At a drone's tail, one piece must hold the power socket and the antenna's jack under the top plate. The origin is the socket's centre on the plate's underside; x runs across, y aft, z up, in mm. The socket's flange, 32 × 17 × 2.5, lies against the plate. Two 8 mm solder cups, 13 apart, hang 9 below it, with their leads already on and running forward. Posts 6 across end at (±19, 11, −11), and M3 screws run from above the plate into them. The jack, with a 6.35 thread and an 8 mm hexagon, sits near (0, 20, −7) and points up and back, 44° from vertical. A transmitter ahead stays below z = −25. The battery is plugged in and pulled by hand before and after every outdoor flight. 10,000 a year.

A well, two spacers and a slanted face in one piece suit moulding, and PA6-GF30 is stiff enough for the push of the plug.

The socket's flange drops into a well 2.5 mm deep with 0.6 mm of play, and the top plate closes over it. Plugging in then pushes on the mount and unplugging pulls on the plate, so the socket needs no screws. A notch 22 mm wide, open to the front, lets the soldered cups and leads drop in from above.

Two bosses, 9.6 mm across and 11 mm high, fill the gap between posts and plate, and the long screws clamp them. The body between the posts is 28 mm wide, inside the 32 mm there is. It is hollow for the leads, with side walls 1.6 to 2.2 mm thick.

The jack stands on a 2.5 mm wall under a slanted face. Behind the wall, sides 8.2 mm apart keep the 8 mm hexagon from turning while the nut is tightened. Faces along the draw have draft, and the jack's hole is drilled later because it lies across it.

CAD program (CadQuery, mm):

```python
"""Tail mount. Screwed between the tail posts and the top plate; holds the power socket and the antenna's jack.
Drawn in the craft's coordinates: the brief's origin lies at (0, 31, 98) here, and the axes run the same way."""

import math
import cadquery as cq

PLATE_T, ARM_T = 3, 8
Z_BELLY = 58
Z_ARM = Z_BELLY + PLATE_T
Z_DECK = Z_ARM + ARM_T
Z_CLAMP = Z_DECK + PLATE_T
SHORT_POST = 26
LONG_POST = 37
Z_TOP = Z_CLAMP + SHORT_POST
TAIL_POST = (19, 42)
M3_FREE = 3.4
MOUNT_W, MOUNT_Y, MOUNT_Z, MOUNT_WALL, BOSS_D, BOSS_H = 28, (20.5, 45), 77, 2, 9.6, LONG_POST - SHORT_POST
PLUG_Y = 31
PLUG_PLAY = 0.6
CONTACT_D = 8
CONTACT_PITCH = 13
SOCKET_FLANGE = (32, 17)
SOCKET_FLANGE_T = 2.5
DECK_T = 6
Z_SOCKET = Z_TOP - SOCKET_FLANGE_T
SMA_AT = (51, 91)
SMA_LEAN = 44
SMA_AF = 8
SMA_WALL = 2.5
SMA_HOLE, JACK_HOOD = 6.5, (15, 14, 12)
DRAFT = 1


def drafted(width, front, back, z, depth, radius=0, angle=DRAFT):
    """A level outline, centred across the craft, drawn out along z, up or down, and narrowing as it goes."""
    outline = cq.Sketch().rect(width, back - front)
    if radius:
        outline = outline.vertices().fillet(radius)
    return cq.Workplane("XY", origin=(0, (front + back) / 2, z)).placeSketch(outline).extrude(depth, taper=angle)


def pairs(*points):
    return [(side * x, y) for x, y in points for side in (1, -1)]


TAIL_POSTS = pairs(TAIL_POST)
SMA_PLANE = cq.Plane(
    origin=(0, *SMA_AT),
    xDir=(1, 0, 0),
    normal=(0, math.sin(math.radians(SMA_LEAN)), math.cos(math.radians(SMA_LEAN))),
)


def socket_well():
    """The seat of the socket's flange, and the notch by which the socket drops in with its leads already soldered on."""
    (width, length), front = (size + PLUG_PLAY for size in SOCKET_FLANGE), MOUNT_Y[0]
    seat = drafted(width, PLUG_Y - length / 2, PLUG_Y + length / 2, Z_TOP, -SOCKET_FLANGE_T, 3)
    notch = drafted(
        CONTACT_PITCH + CONTACT_D + 1,
        front - 6,
        PLUG_Y + CONTACT_D / 2 + 0.5,
        Z_SOCKET - MOUNT_WALL,
        SOCKET_FLANGE_T + MOUNT_WALL,
        3,
    )
    return seat, notch


def jack_face():
    """The room above the slanted face that the antenna's jack stands on."""
    above = cq.Workplane(SMA_PLANE).rect(100, 100).extrude(50)
    return drafted(
        JACK_HOOD[0] + 6, MOUNT_Y[1] - 4, SMA_AT[0] + 12, Z_TOP, SMA_AT[1] - Z_TOP - 14, angle=3
    ).intersect(above)


(front, back), (width, length, depth), ceiling = MOUNT_Y, JACK_HOOD, Z_SOCKET - MOUNT_WALL

hood = (
    cq.Workplane(SMA_PLANE)
    .center(0, -1)
    .placeSketch(cq.Sketch().rect(width, length + 2).vertices(">Y").fillet(4))
    .extrude(-depth)
    .intersect(drafted(width, back - MOUNT_WALL, SMA_AT[0] + length, Z_TOP, MOUNT_Z - Z_TOP))
)

# open below; its sides keep the jack's hexagon from turning
jack_room = drafted(
    SMA_AF + 0.2, back - 2 * MOUNT_WALL, SMA_AT[0] + length, ceiling, MOUNT_Z - Z_TOP, angle=-DRAFT
).intersect(cq.Workplane(SMA_PLANE).workplane(offset=-SMA_WALL).rect(100, 100).extrude(-50))

# room for the leads
lead_room = drafted(
    MOUNT_W - 2 * MOUNT_WALL - 0.5,
    front - 6,
    back - MOUNT_WALL - 0.3,
    ceiling,
    MOUNT_Z - Z_TOP,
    1,
    -DRAFT,
)

posts = cq.Workplane("XY", origin=(0, 0, Z_TOP)).pushPoints(TAIL_POSTS)
part = (
    drafted(MOUNT_W, front, back, Z_TOP, MOUNT_Z - Z_TOP, 2)
    .union(drafted(SOCKET_FLANGE[0] + 2 * MOUNT_WALL, front, 2 * PLUG_Y - front, Z_TOP, -DECK_T, 4))
    .union(drafted(2 * TAIL_POST[0], TAIL_POST[1] - 2, TAIL_POST[1] + 2, Z_TOP, -BOSS_H))
    .union(posts.circle(BOSS_D / 2).extrude(-BOSS_H, taper=DRAFT))
    .cut(
        cq.Workplane("XY", origin=(0, 0, Z_TOP))
        .pushPoints(TAIL_POSTS)
        .circle(M3_FREE / 2)
        .extrude(-BOSS_H, taper=-DRAFT)
    )
    .union(hood)
    .cut(lead_room)
)
for room in (*socket_well(), jack_room, jack_face()):
    part = part.cut(room)

result = part.cut(cq.Workplane(SMA_PLANE).circle(SMA_HOLE / 2).extrude(-SMA_WALL))
```
